Between a robot's shoulder and elbow runs a straight hollow link; this is its middle piece. Each end sits in a cast socket of 119.2 mm bore. Measured from the shoulder socket's floor at z = 0, that socket's mouth is at z = 36. The elbow socket's mouth is at z = 554 and its floor at z = 594. Both castings are open to 112 mm behind their floors.

Each socket has four clearance holes for M4 screws, 90° apart, at z = 22 and z = 568. Two 22 mm wide band clamps for Ø120 sit at z = 86 and z = 486 and carry a hose. Power cables run through the inside.

Bending reaches 1150 N m at the shoulder end, reversing. Every gram here loads the shoulder motor. One per arm, 120 a year.

Low mass at high bending stiffness means a thin, wide tube. Ø120 x 4 mm in 6061-T6 weighs 2.3 kg at 594 mm long; the same tube in steel would weigh nearly three times that. It is sawn from stock, so only the ends need machining.

Both ends are turned to 119 mm, which leaves an even 0.1 mm bond line in the sockets and cuts away the stock's out-of-roundness. The steps end 0.5 mm outside the sockets' mouths. Between them the tube keeps its 120 mm for the clamps. The 112 mm bore runs flush into the castings, with no step for the cables.

Four M4 threads at each end back up the bond. At the turned end, less two screw holes, the section modulus is about 34,000 mm³, so 1150 N m gives 34 MPa. That leaves ample room for reversing load. The tube is powder coated between the steps only. Its turned ends and their threads are masked: a coat of 0.06 to 0.1 mm would fill most or all of the bond line, and the adhesive would hold to paint instead of metal.

The model, in build123d:

```python
"""Upper tube."""

import math
from types import SimpleNamespace
from build123d import *

LEAD = 0.5  # lead-in chamfer
GEAR_EFFICIENCY = 0.7
BOARD = 1.6
CARRIER_T = 5
BOSS_W = 8
BOSS_H = 3
CAP_POST = 15  # spacers between the drive board and the cap
TAIL_W = 4
MOTOR_RING_W = 6
OUTPUT_RING_W = 8
MOUTH_SEAT = 4


def joint_size(**sizes):
    """One size of joint. z runs from the housing's mouth toward its cap, x toward its neck."""
    j = SimpleNamespace(**sizes)
    j.mouth_bore = j.gear_d + 2
    j.seat_bore = j.sleeve_d + 1
    j.z_spline = 2
    j.z_ring = j.z_spline + j.spline_w + 2
    j.z_brim = j.z_ring + j.ring_w
    j.z_sleeve = j.z_brim + j.brim
    j.z_seat = j.z_sleeve + j.sleeve_flange
    j.z_pilot = j.z_sleeve - j.pilot
    j.z_front = j.z_sleeve + 1
    j.z_nose = j.z_front - 2 - j.seal_w
    j.z_floor = j.z_front + j.bearing_w
    j.z_stack = j.z_floor + j.coil + 3
    j.z_rear = j.z_stack + j.stack + j.coil + 5
    j.z_back = j.z_rear + j.bearing_w + 4
    j.z_code = j.z_back + j.brake_h + 2
    j.z_tail = j.z_code + MOTOR_RING_W + TAIL_W
    j.z_end = j.z_tail + 1 + OUTPUT_RING_W
    j.z_reader = j.z_end + 3
    j.z_carrier = j.z_reader + BOARD + CARRIER_T
    j.z_drive = j.z_carrier + BOSS_H
    j.z_cap = j.z_drive + BOARD + CAP_POST
    j.z_web = j.z_spline - j.web
    j.z_tube = j.z_web - MOUTH_SEAT
    j.end_d = j.shaft_d - 3
    j.rear_pcd = (j.sleeve_d + j.stator_d) // 2
    j.neck_bore = j.spigot - 6
    j.tube_bore = j.tube_d - 2 * j.tube_wall
    j.bush_hole = j.drive.hole - 4
    j.journal = j.tube_d - 2
    j.tail = SimpleNamespace(shaft_d=j.journal, race_in=j.journal + 2.2, race_out=j.tail_d - 2.2, bearing_d=j.tail_d, bearing_w=TAIL_W)
    j.post_pcd = j.carrier_d - BOSS_W
    j.turns = j.ratio + 1  # of the rotor to one of the circular spline
    j.rated = min(j.gear_nm, round(j.motor_nm * j.turns * GEAR_EFFICIENCY))
    j.peak_amps = math.ceil(j.amps * j.peak / (j.motor_nm * j.turns * GEAR_EFFICIENCY))
    return j


LARGE_DRIVE = SimpleNamespace(d=140, hole=24, minus=(58, 2), plus=(55, 17), outlet=(49, 32), motor=-54, pitch=24,
                              shaft_bus=(-30, 14), neck_bus=(52, -12), encoder=(-50, 28), brake=(-18, 58), bridge=-35, pad=(70, 22))
MEDIUM_DRIVE = SimpleNamespace(d=116, hole=20, minus=(48, 3), plus=(45, 15), outlet=(39, 27), motor=-45, pitch=15,
                               shaft_bus=(-26, 8), neck_bus=(42, -10), encoder=(-42, 20), brake=(-16, 46), bridge=-32, pad=(44, 14))
LARGE = joint_size(  # J1 and J2
    name="Large", barrel=216, mouth=204, taper=10, blend=4, neck_z=118, neck_x=128, rim=210, slant=10, top=256, crown=22,
    wall=6, shoulder=14, spigot=178, play=0.06, spigot_l=20, radial_m=6, radial_n=12, radial_at=12, radial_l=25, key_l=10, pocket=156, web=12, collar=9, cord=3,
    size=45, ratio=160, gear_d=190, gear_pcd=180, gear_m=6, gear_n=18, gear_l=55, ring_w=32, brim=4, pilot=2, teeth_d=114,
    spline_d=155, spline_w=19, spline_pcd=140, spline_m=8, spline_n=12, spline_l=25, gear_grams=6900, gear_nm=819, peak=1147, speed=120,
    sleeve_d=148, sleeve_flange=9, stator_d=130, rotor_d=79, rotor_bore=52, stack=44, coil=7, watts=2500, motor_nm=7.6, amps=58, motor_grams=3300,
    shaft_d=45, shaft_bore=34, bearing="6909", bearing_d=68, bearing_w=12, race_in=52, race_out=61, seal_d=60, seal_w=8,
    tube_d=32, tube_wall=4, tail_bearing="6706", tail_d=37, clip_root=39.5, clip_t=1.75, clip_at=4, rear_m=4, rear_l=25, lead_r=55, lead_hole=7, lead_d=5.5,
    brake_d=96, brake_h=26, brake_pcd=84, brake_m=4, brake_l=35, brake_nm=7, brake_grams=950,
    carrier_d=128, carrier_bore=116, window=48, drive=LARGE_DRIVE, core_d=5.5, lane=3.3, bundle=12.2, drop_r=84)
MEDIUM = joint_size(  # J3
    name="Medium", barrel=170, mouth=160, taper=10, blend=4, neck_z=96, neck_x=106, rim=169, slant=10, top=208, crown=20,
    wall=6, shoulder=12, spigot=134, play=0.05, spigot_l=18, radial_m=5, radial_n=8, radial_at=11, radial_l=25, key_l=10, pocket=112, web=10, collar=9, cord=3,
    size=32, ratio=120, gear_d=142, gear_pcd=132, gear_m=5, gear_n=12, gear_l=45, ring_w=24, brim=4, pilot=2, teeth_d=81,
    spline_d=110, spline_w=14, spline_pcd=100, spline_m=5, spline_n=16, spline_l=20, gear_grams=3100, gear_nm=281, peak=459, speed=120,
    sleeve_d=120, sleeve_flange=7, stator_d=104, rotor_d=62, rotor_bore=41, stack=30, coil=6, watts=900, motor_nm=3.6, amps=21, motor_grams=1500,
    shaft_d=35, shaft_bore=24, bearing="6907", bearing_d=55, bearing_w=10, race_in=41, race_out=49, seal_d=47, seal_w=7,
    tube_d=22, tube_wall=3, tail_bearing="6704", tail_d=27, clip_root=30.3, clip_t=1.5, clip_at=3, rear_m=4, rear_l=25, lead_r=45, lead_hole=4.5, lead_d=3.5,
    brake_d=78, brake_h=18, brake_pcd=68, brake_m=4, brake_l=25, brake_nm=3.6, brake_grams=450,
    carrier_d=102, carrier_bore=94, window=36, drive=MEDIUM_DRIVE, core_d=3.5, lane=1.8, bundle=7.2, drop_r=70)
UPPER_ARM = 900
UPPER_D = 120
UPPER_WALL = 4
TUBE_SKIM = 1
TUBE_SCREW_AT = 14
TUBE_ANGLES = (0, 90, 180, 270)
SHOULDER_FLARE = SimpleNamespace(joint=LARGE, tube=UPPER_D, wall=UPPER_WALL, screw=4, screw_l=12, collar=134, length=78, waist=38, sweep=30, socket=36)
ELBOW_FLARE = SimpleNamespace(joint=MEDIUM, tube=UPPER_D, wall=UPPER_WALL, screw=4, screw_l=12, collar=134, length=70, waist=32, sweep=30, socket=40)


def polar(r, angle, z=0):
    return Vector(r * math.cos(math.radians(angle)), r * math.sin(math.radians(angle)), z)


def frame(origin, z, x=None):
    return Location(Plane(origin, x_dir=x, z_dir=z))


def outline(corners, plane=Plane.XY):
    """A face through corners (u, v); a third number is a chamfer there, or a radius if it is negative."""
    spots, runs = [Vector(c[0], c[1]) for c in corners], []
    for k, corner in enumerate(corners):
        at, size = spots[k], corner[2] if len(corner) > 2 else 0
        back, on = (spots[k - 1] - at).normalized(), (spots[(k + 1) % len(spots)] - at).normalized()
        half = math.radians(back.get_angle(on)) / 2
        if size < 0:
            reach = -size / math.tan(half)
            runs.append([at + back * reach, at + (back + on).normalized() * (size - size / math.sin(half)), at + on * reach])
        else:
            runs.append([at + back * size, at + on * size] if size else [at])
    edges = []
    for run, following in zip(runs, runs[1:] + runs[:1]):
        if len(run) > 1:
            edges.append(Edge.make_line(*run) if len(run) == 2 else Edge.make_three_point_arc(*run))
        edges.append(Edge.make_line(run[-1], following[0]))
    return Face(Wire(edges)).moved(Location(plane))


def half_section(*corners):
    """The half section of a round piece, from corners (diameter, z)."""
    return outline([(c[0] / 2, *c[1:]) for c in corners], Plane.XZ)


def turned(*corners):
    with BuildPart() as piece:
        revolve(half_section(*corners), Axis.Z)
    return piece.part


def drill(places, d, depth, sink=0):
    """Holes along -z of each place, with a 90 degree countersink of that diameter."""
    mouth = [(sink + 2, 1), (d, (d - sink) / 2)] if sink else [(d, 1)]
    tool = turned((0, 1), *mouth, (d, -depth), (0, -depth))
    add([place * tool for place in places], mode=Mode.SUBTRACT)


def radial(d, angles, z):
    """Places round a cylinder, looking outward."""
    return [frame(polar(d / 2, a, z), polar(1, a)) for a in angles]


def tube_seat(f):
    """From the joint's axis to the floor of the flare's socket."""
    return f.joint.neck_x + f.length - f.socket


def tube_length(first, last, span):
    return span - tube_seat(first) - tube_seat(last)


def tube_screws(first, last, span):
    heights = first.socket - TUBE_SCREW_AT, tube_length(first, last, span) - last.socket + TUBE_SCREW_AT
    return [at for z in heights for at in radial(first.tube - TUBE_SKIM, TUBE_ANGLES, z)]


def link_section(first, last, span):
    """Both ends are turned to size for their bond."""
    length, d, end, bore = tube_length(first, last, span), first.tube, first.tube - TUBE_SKIM, first.tube - 2 * first.wall
    z0, z1 = first.socket + 0.5, length - last.socket - 0.5
    return half_section((bore, 0), (end, 0, LEAD), (end, z0), (d, z0), (d, z1), (end, z1), (end, length, LEAD), (bore, length))


first = SHOULDER_FLARE
last = ELBOW_FLARE
span = UPPER_ARM

with BuildPart() as piece:
    revolve(link_section(first, last, span), Axis.Z)
    drill(tube_screws(first, last, span), first.screw, first.wall + 1)

result = piece.part
```
